We need the coupling between a yaw servo and the hub that carries a robot's leg. It passes torque, up to 8.4 N m either way, and should keep the leg's weight and tilt out of the servo.

Datum is the horn's face, on its axis, z down toward the hub. The horn is 28 mm across, with a pilot 10 mm across and 2 mm high and eight M2.5 threads on a 22 mm circle. The hub's top lies at z 8.5. Two 4 mm steel dowels stand up from it at 21.5 mm on opposite sides of the axis, and end at z −0.6. Under a kick the horn may shift 0.2 mm against the hub along the dowels' line. The servo is centred by the dowels before its screws are tightened. We need one coupling a leg, two a year.

The torque goes through two dowels 43 mm apart: 8.4 / 0.043 = 195 N on each. On a 3 mm plate that is 195 / (3 × 4) = 16 MPa, so 6061-T6 is ample. The plate and its screw heads fit easily into the 8.5 mm.

The dowels run in slots that are open outward. They slide freely along the axis, so weight never reaches the horn, and have 0.5 mm of play along their own line for the 0.2 mm shift. Across that line the slot is 4.04 mm wide, to keep backlash small. In that direction the coupling is not free, which is why the servo has to be centred first.

The outline is 23 mm wide over the horn, with 2.4 mm beside the screw holes, and narrows to 11 mm at the tips. Four screws hold it. A laser cuts the blank; pilot hole, screw holes and slots are machined in one set-up, so that they agree.

The part in FreeCAD (millimetres):

```python
"""Yaw dog. Sits on the horn's pilot; the hub's dowels are free in its slots along the axis and along their own line, but fit closely across that line, where they pass the torque."""

import math
import FreeCAD as App
import Part
from FreeCAD import Vector

CLEAR = {2: 2.2, 2.5: 2.7, 3: 3.4}
EX106 = {"pilot": 10, "pcd": 22}
HUB_PCD = 43
DOG_T = 3
DOG_W = 11
DOWEL_D = 4
DOWEL_PLAY = 0.04
BOTH = (1, -1)


def circle_of(pcd, count=4, start=45):
    return [(pcd / 2 * math.cos(a), pcd / 2 * math.sin(a)) for a in (math.radians(start + k * 360 / count) for k in range(count))]


def holes(points, d):
    return [Part.makeCylinder(d / 2, DOG_T, Vector(x, y, 0)) for x, y in points]


DOG_L = HUB_PCD + 2 * DOWEL_D


def dog_outline():
    quarter = [(DOG_W / 2, DOG_L / 2), (11.5, 10)]
    half = [*quarter, *((x, -y) for x, y in quarter[::-1])]
    points = [Vector(x, y, 0) for x, y in [*half, *((-x, -y) for x, y in half)]]
    outline = Part.Face(Part.makePolygon(points + points[:1])).extrude(Vector(0, 0, DOG_T))
    corners = [e for e in outline.Edges if e.BoundBox.ZLength > DOG_T / 2]
    return outline.makeFillet(2, corners)


def dog_slots():
    r = (DOWEL_D + DOWEL_PLAY) / 2
    slots = []
    for e in BOTH:
        low = e * DOG_L / 2 - (2 * DOWEL_D + 1) / 2
        high = e * DOG_L / 2 + (2 * DOWEL_D + 1) / 2
        slot = Part.Wire([
            Part.LineSegment(Vector(r, low, 0), Vector(r, high, 0)).toShape(),
            Part.Arc(Vector(r, high, 0), Vector(0, high + r, 0), Vector(-r, high, 0)).toShape(),
            Part.LineSegment(Vector(-r, high, 0), Vector(-r, low, 0)).toShape(),
            Part.Arc(Vector(-r, low, 0), Vector(0, low - r, 0), Vector(r, low, 0)).toShape(),
        ])
        slots.append(Part.Face(slot).extrude(Vector(0, 0, DOG_T)))
    return slots


def dog_holes():
    return holes([(0, 0)], EX106["pilot"] + 0.1) + holes(circle_of(EX106["pcd"]), CLEAR[2.5])


dog = dog_outline().cut(dog_slots() + dog_holes())

result = dog.removeSplitter()
Part.show(result)
```
